Where a robot's wrist bolts to its forearm, something must hold a shaft bearing in place and line the two housings up. Datum is the floor of the forearm's seat.

That seat is 62 mm in bore and 6 mm deep. The wrist's bore, also 62 mm, carries straight on from it. In there sits a ball bearing 25 × 62 × 17 mm, against a shoulder at its far side. Its near face is nominally 115.5 mm from the datum. A shim ring of 50 × 62 mm, picked between 0.2 and 0.8 mm and nominally 0.5 mm, lies on the seat's floor to take up tolerances. Only the bearing's outer ring may be touched. A 28.6 mm shaft turns inside at up to 1,320 rpm. The wrist is far out on the arm, so every gram there counts. 400 a year.

A plain tube fills the gap: 115 mm long, which with the nominal 0.5 mm shim just reaches the bearing. The shim takes up the tolerances of both housings, so the length needs no matching by hand.

The outside is 61.96 mm, an easy slide in both 62 mm bores. With the shim under it, the tube stands 5.5 mm in the forearm and the rest in the wrist, so it lines the two up.

The bore is 54 mm. That leaves a 4 mm wall which presses on the outer ring only, and keeps 12.7 mm of air round the shaft.

It is turned from 6061-T6 tube and weighs about 0.23 kg; steel would be nearly three times that, at the far end of the arm. Both ends have their edges broken by 0.5 mm so that it enters the seats cleanly.

CAD program (FreeCAD, mm):

```python
"""Bearing spacer. z runs from the forearm toward the bearing; the datum, the floor of the forearm's seat, is at z = -181."""

import FreeCAD as App
import Part
from FreeCAD import Vector

FOREARM_LENGTH = 990
PILOT = 0.04  # a spigot is this much under its H7 bore
SHIM = 0.5
BEARINGS = {"6305": (25, 62, 17)}

LARGE_MITRE_BACK = 48
LARGE_SEAT = LARGE_MITRE_BACK + SHIM
FOREARM_X = (244, 815)
WRIST_X = FOREARM_X[1] - FOREARM_LENGTH
SPACER_FLOOR, SPACER_SHIM = WRIST_X - 6, (50.1, 61.9, SHIM)  # DIN 988
SPACER_X = (SPACER_FLOOR + SPACER_SHIM[2], -LARGE_SEAT - BEARINGS["6305"][2])


def eased(outside, bore, by=0.5):
    """Breaks the edges at both ends of a turned piece, on its outside and in its bore."""
    def ends(points, side):
        (r0, z0), (r1, z1) = points[0], points[-1]
        return [(r0 - side * by, z0), (r0, z0 + by), *points[1:-1], (r1, z1 - by), (r1 - side * by, z1)]
    return ends(outside, 1), ends(bore, -1)


def lathe(outside, bore):
    points = [Vector(r, 0, z) for r, z in bore + outside[::-1]]
    face = Part.Face(Part.makePolygon(points + points[:1]))
    return face.revolve(Vector(0, 0, 0), Vector(0, 0, 1), 360)


SPACER = eased([((BEARINGS["6305"][1] - PILOT) / 2, z) for z in SPACER_X], [(54 / 2, z) for z in SPACER_X])

result = lathe(*SPACER)
Part.show(result)
```
